Background: the front end of a spur's outward arm is plain dark steel, and a bright ornament is wanted on it.

Coordinates are in millimetres, forward from where the arm becomes straight and up from its lower edge.

- The face is flat, and its lower edge is rounded over by 1. Its end runs from (26.5, 0) through (35, 11) to (38, 25.4), with corners rounded by 2.5.
- A countersink 5.4 across is centred at (25.8, 16.1); a wire staple enters there and must stay clear.
- A floral ornament ends in a leaf tip near (16, 8), with its lower edge at (7.5, 4.4) and (12.5, 5.3). Leave a visible gap.
- A strap and the rider's trousers rub over the area, so edges may not catch.
- The ornament must stay bright as it wears and not lift off.

Make 2,000 a year, without a large die.

What remains between the leaf, the staple and the arm's end is a curved triangle. The overlay fills it. Its upper edge rises in two arcs, passing under the leaf tip and more than 2 mm clear of the countersink. At the front it follows the arm's own end, set back by 0.3 mm so that hand placing does not leave it overhanging.

It is nickel silver sheet, 0.91 mm thick and bright right through. The face is flat, so the piece is simply engraved and cut, with no forming. A full, plain back gives solder the whole area to hold. Along the bottom it reaches 0.4 mm over the arm's rounded edge, where solder fills a gap that grows to 0.08 mm.

Corners are rounded by 0.3 mm, so no needle point can catch cloth. The upper rim stands 0.91 mm proud of the steel, where a square edge would still catch. It is therefore rounded by 0.2 mm all round before the piece is soldered on; the nearest groove lies 0.28 mm from the edge, so the rounding stays clear of it. Three fans of lines spread from the middle towards the edges and carry on the leaf theme. They are 0.3 mm wide and 0.3 mm deep, which leaves two thirds of the sheet beneath.

The model, in FreeCAD:

```python
"""Tip overlay."""

import FreeCAD as App
import Part
from FreeCAD import Vector

band_h = 25.4
arm_l = 38  # the straight end of each arm
arm_cut_back = [(26.5, 0), (35, 11), (arm_l, band_h)]
arm_tip_r = 2.5
overlay_t, overlay_inset = 0.91, 0.3
corner_r = 0.3  # no needle points to snag or to burn away
rim_r = 0.2  # the upper rim stands proud and may not catch cloth
cut_w = 0.3
cut_depth = 0.3
tip_outline = Part.Face(
    Part.Wire(
        [
            Part.Arc(Vector(2, 0.3), Vector(13, 4), Vector(19.4, 9.3)).toShape(),
            Part.Arc(Vector(19.4, 9.3), Vector(29, 12), Vector(arm_l, 19.5)).toShape(),
            Part.LineSegment(Vector(arm_l, 19.5), Vector(arm_l, 0.3)).toShape(),
            Part.LineSegment(Vector(arm_l, 0.3), Vector(2, 0.3)).toShape(),
        ]
    )
)
tip_fans = [
    ([(17.5, 6), (14.8, 3.4), (11, 1.5)], [(19.6, 6.8), (19.8, 4), (19.7, 1.5)], 5),
    ([(20.2, 6.8), (21.5, 1.5)], [(22, 7.7), (27.3, 4.8)], 5),
    ([(23, 8), (25.8, 7.7), (28.5, 6.8)], [(23.5, 9), (29.3, 10.9), (34.3, 14.6)], 3),
]


def top_face(shape):
    """The highest face of a flat part."""
    return max(shape.Faces, key=lambda face: face.CenterOfMass.z)


def arm_shape():
    """The straight end of an arm, with its cut-back tip."""
    low, middle, high = [Vector(*spot) for spot in arm_cut_back]
    corners = [high, Vector(0, band_h), Vector(0, 0), low]
    sides = [Part.LineSegment(a, b).toShape() for a, b in zip(corners, corners[1:])]
    outline = Part.Wire(sides + [Part.Arc(low, middle, high).toShape()])
    arm = Part.Face(outline).extrude(Vector(0, 0, overlay_t))
    tip_edges = [
        edge
        for edge in arm.Edges
        if edge.BoundBox.ZLength > overlay_t / 2 and edge.BoundBox.XMin > 1
    ]
    return arm.makeFillet(arm_tip_r, tip_edges)


def strokes(fans):
    """The engraved strokes: each is an arc through three points, or a line through two."""
    for first, last, count in fans:
        for share in [i / (count - 1) for i in range(count)]:
            yield [Vector(*a) * (1 - share) + Vector(*b) * share for a, b in zip(first, last)]


def cut_shape(spots):
    """The round-ended groove along a stroke."""
    curve = Part.LineSegment if len(spots) == 2 else Part.Arc
    path = curve(*spots).toShape()
    ways = [path.tangentAt(path.Curve.parameter(spot)) * (cut_w / 2) for spot in spots]
    sides = [Vector(0, 0, 1).cross(way) for way in ways]
    outer = [spot + side for spot, side in zip(spots, sides)]
    inner = [spot - side for spot, side in zip(spots, sides)]
    groove = Part.Wire(
        [
            curve(*outer).toShape(),
            Part.Arc(outer[-1], spots[-1] + ways[-1], inner[-1]).toShape(),
            curve(*reversed(inner)).toShape(),
            Part.Arc(inner[0], spots[0] - ways[0], outer[0]).toShape(),
        ]
    )
    floor = Part.Face(groove).translated(Vector(0, 0, overlay_t - cut_depth))
    return floor.extrude(Vector(0, 0, cut_depth))


def plate_shape(under, area):
    """What an overlay covers of the steel under it."""
    covered = top_face(under.common(area))
    outline = covered.makeOffset2D(-overlay_inset - corner_r).makeOffset2D(corner_r)
    return outline.extrude(Vector(0, 0, -overlay_t))


plate = plate_shape(arm_shape(), tip_outline.extrude(Vector(0, 0, overlay_t)))
plate = plate.makeFillet(rim_r, top_face(plate).Edges)
for stroke in strokes(tip_fans):
    plate = plate.cut(cut_shape(stroke))

result = plate.removeSplitter()
Part.show(result)
```
